Fixed part of a drone's outrunner motor: it carries the stator outside and the shaft's bearings inside. Heights in mm from the mounting face.
- Mounting: four M3 screws from below on a 25 mm circle.
- Stator: bore 15, from 7.5 to 20.5, bonded on. Its windings reach down to 5.5.
- Two 685 bearings, 5 x 11 x 5: the lower from 2.5 to 7.5, entering from below, the upper from 15 to 20, entering from above.
- The upper bearing arrives pressed on the shaft. The lower one lets the shaft slide.
- The turning can, 48 inside and 51 outside, ends at 6.
- Three 2 mm phase leads leave toward the arm, sideways.
- Air gap 0.3 on the radius, thrust 27 N, torque 0.65 N m, cooling air from below.
- 12,000 a year.

With an air gap of 0.3 mm, the stator's seat and both bearing seats must share one axis. I turn all three in one chucking from 6061 bar. Vents, lead exit and threads follow on the mill.

Each bearing may have only one tight ring, or pressing the motor together loads its balls. The upper one is already tight on the shaft, so its seat is 11.01 mm and lets it slide. The lower one is loose on the shaft, so its seat is 10.986 mm and grips it. Between them a shoulder with a 9.5 mm bore stops both outer rings.

The tube is 14.96 mm outside, which leaves the stator room for glue and the wall 2 mm. The flange is 46 mm across and 4.5 mm thick, which keeps it 1 mm below the windings and 1.5 mm below the can's lower edge. Four kidney slots let air in. The one facing the arm is opened to the rim, 8 mm wide, so the three leads lie flat on their way out.

The part in FreeCAD (millimetres):

```python
"""Motor base."""

import math
import FreeCAD as App
import Part
from FreeCAD import Vector

MOTOR_PCD, BASE_D, BASE_T = 25, 46, 4.5
VENT_R, VENT_W, VENT_SPAN = 17, 6, 26  # kidney slots: radius, width, half angle
LEAD_EXIT = 8  # the inboard slot is open to the rim, for the phase leads
BEARING_D = 11
BEARING_W = 5
BEARING_Z = (2.5, 15)
UPPER_SEAT_D, LOWER_SEAT_D = BEARING_D + 0.01, BEARING_D - 0.014
STATOR_BORE = 15
STACK_Z = 7.5


def polar(radius, angle, start=(0, 0)):
    return start[0] + radius * math.cos(math.radians(angle)), start[1] + radius * math.sin(math.radians(angle))


def half_section(profile):
    """The face of (radius, z) corners that a round piece is revolved from."""
    return Part.Face(Part.makePolygon([Vector(r, 0, z) for r, z in profile + profile[:1]]))


def motor_vents(span=VENT_SPAN):
    vents = []
    inner, outer = VENT_R - VENT_W / 2, VENT_R + VENT_W / 2
    for k in range(4):
        a, b = 90 * k - span, 90 * k + span
        points = [
            polar(outer, a), polar(outer, 90 * k), polar(outer, b),
            polar(VENT_W / 2, b + 90, polar(VENT_R, b)),
            polar(inner, b), polar(inner, 90 * k), polar(inner, a),
            polar(VENT_W / 2, a - 90, polar(VENT_R, a)),
        ]
        points = [Vector(x, y, 0) for x, y in points]
        points.append(points[0])
        arcs = [Part.Arc(*points[i:i + 3]).toShape() for i in range(0, 8, 2)]
        vents.append(Part.Face(Part.Wire(arcs)))
    return vents


MOTOR_SCREWS = [polar(MOTOR_PCD / 2, 45 + 90 * k) for k in range(4)]


def motor_base_outside():
    top = BEARING_Z[1] + BEARING_W
    return [(BASE_D / 2 - 0.5, 0), (BASE_D / 2, 0.5), (BASE_D / 2, BASE_T - 0.5), (BASE_D / 2 - 0.5, BASE_T), (9, BASE_T), (9, STACK_Z),
            (STATOR_BORE / 2 - 0.02, STACK_Z), (STATOR_BORE / 2 - 0.02, top - 0.5), (STATOR_BORE / 2 - 0.52, top)]


def motor_base_bore():
    """Two bearing seats, with a shoulder for the outer rings between them."""
    upper, lower, top = UPPER_SEAT_D / 2, LOWER_SEAT_D / 2, BEARING_Z[1] + BEARING_W
    return [(upper + 0.3, top), (upper, top - 0.3), (upper, BEARING_Z[1]), (4.75, BEARING_Z[1]), (4.75, BEARING_Z[0] + BEARING_W), (lower, BEARING_Z[0] + BEARING_W), (lower, 0.3), (lower + 0.3, 0)]


base = half_section(motor_base_outside() + motor_base_bore()).revolve(Vector(0, 0, 0), Vector(0, 0, 1), 360)
base = base.cut([vent.extrude(Vector(0, 0, BASE_T)) for vent in motor_vents()])
base = base.cut(Part.makeBox(BASE_D - VENT_R, LEAD_EXIT, BASE_T, Vector(-BASE_D, -LEAD_EXIT / 2, 0)))
base = base.cut([Part.makeCylinder(1.5, BASE_T + 2, Vector(x, y, -1)) for x, y in MOTOR_SCREWS])

result = base
Part.show(result)
```
